- Holds an emergency stop button in the rear window of a vehicle's load tower.
- It hangs under an aluminium channel that lies across the vehicle, 57 mm wide inside, with two 4.2 mm holes 54 mm apart on its centre line. That line, on the channel's underside, is the datum.
- The button's axis lies 64 mm below the datum and points to the rear. The tower's outer face is 64 mm behind the datum.
- The button takes a 22.3 mm hole and has a 60 mm backing disc. Its head ends 40 mm behind its mounting face, and may stand about 5 mm proud of the tower.
- Load: 40 N to press it, and a 200 N blow with the fist.
- One per vehicle, 400 a year.

The blow decides the thickness. It acts 62.5 mm below the middle of the bracket's foot, so 200 N makes 12.5 N m. Across the two rivet holes, 72 mm of 3 mm sheet keeps (72 − 8.4) × 3² / 6 = 95 mm³, which gives 131 MPa. 5052-H32 yields at about 190 MPa.

One fold makes the part: a flat foot inside the channel and a leg that hangs from its rear edge. The inside radius is 4 mm. The foot is 54.9 mm deep, so it drops into the 57 mm channel. It pries on the two rivets over 26.7 mm, with 234 N on each.

The leg's face stands 28.2 mm behind the datum, so the button's head ends 4.2 mm outside the tower. The lower corners are rounded to 31 mm, which leaves 1 mm below the backing disc and 6 mm beside it.

CAD program (build123d, mm):

```python
"""Button bracket. Carries the emergency stop; z = 0 lies under the channel's web, between the two rivets."""

from math import acos, cos, tan
from build123d import *

CUT = Mode.SUBTRACT
SIDES = (1, -1)  # left, right
THIN = 1.5
PLATE = 3
RIVET_HOLE = 4.2
LOAD_Z = 750
RIB_H = 60
RIB_PITCH = 54
STRIP_T = 1
TRAY_Z = LOAD_Z - STRIP_T - RIB_H
STIFFENER_W = 60
TRAY_T = 2.5  # the sheet that lies on the channel
WINDOW_MID = 433
WINDOW_Z = (87, 188)
BUTTON_Z = WINDOW_MID + WINDOW_Z[1]
BUTTON_HOLE = 22.3
BACKING_D = 60
HANGER_W, HANGER_R, HANGER_Z = 72, 4, TRAY_Z - TRAY_T - THIN  # the bracket hangs in the channel, on two rivets
HANGER_Y = STIFFENER_W / 2 - THIN - 0.3  # the bracket's face, from the middle of the channel
HANGER_RIVETS = [(s * RIB_PITCH / 2, 0) for s in SIDES]


def at_y(y):
    """The plane across the vehicle at y; it looks to the front."""
    return Plane.XZ.offset(-y)


def beside(points, gap):
    """The polyline that runs gap to the left of points."""
    ways = [(Vector(b) - Vector(a)).normalized() for a, b in zip(points, points[1:])]
    lefts = [Vector(-w.Y, w.X) for w in ways]
    pairs = zip(lefts[:1] + lefts, lefts + lefts[-1:])
    return [Vector(p) + (a + b) * (gap / (1 + a.dot(b))) for p, (a, b) in zip(points, pairs)]


def rounded_corner(a, b, c, r):
    """Start, middle and end of the arc of radius r that rounds the corner at b."""
    into, out = (b - a).normalized(), (c - b).normalized()
    half = acos(into.dot(out)) / 2
    return b - into * r * tan(half), b + (out - into).normalized() * r * (1 / cos(half) - 1), b + out * r * tan(half)


def folded(plane, points, t, r=None):
    """Section of folded sheet: one face runs through points, and the metal lies to its left."""
    r, near, far = r or t, [Vector(p) for p in points], beside(points, t)
    with BuildSketch(plane) as section:
        with BuildLine():
            for side in (near, far[::-1]):
                here = side[0]
                for a, b, c in zip(side, side[1:], side[2:]):
                    outside = (b - a).cross(c - b).Z > 0
                    bend = ThreePointArc(*rounded_corner(a, b, c, r + t * outside))
                    Line(here, bend @ 0)
                    here = bend @ 1
                Line(here, side[-1])
            Line(near[0], far[0])
            Line(near[-1], far[-1])
        make_face()
    return section.sketch


def circles(plane, points, d):
    with BuildSketch(plane) as sketch:
        with Locations(*points):
            Circle(d / 2)
    return sketch.sketch


middle, radius = BUTTON_Z - HANGER_Z, BACKING_D / 2 + 1
section = [(HANGER_Y, middle - radius), (HANGER_Y, 0), (THIN - HANGER_Y, 0)]
with BuildPart() as bracket:
    extrude(folded(Plane.YZ, section, PLATE, HANGER_R), HANGER_W / 2, both=True)
    fillet(bracket.edges().filter_by(Axis.Y).group_by(Axis.Z)[0], radius)
    extrude(circles(at_y(HANGER_Y), [(0, middle)], BUTTON_HOLE), PLATE, mode=CUT)
    extrude(circles(Plane.XY, HANGER_RIVETS, RIVET_HOLE), -PLATE, mode=CUT)

result = bracket.part
```
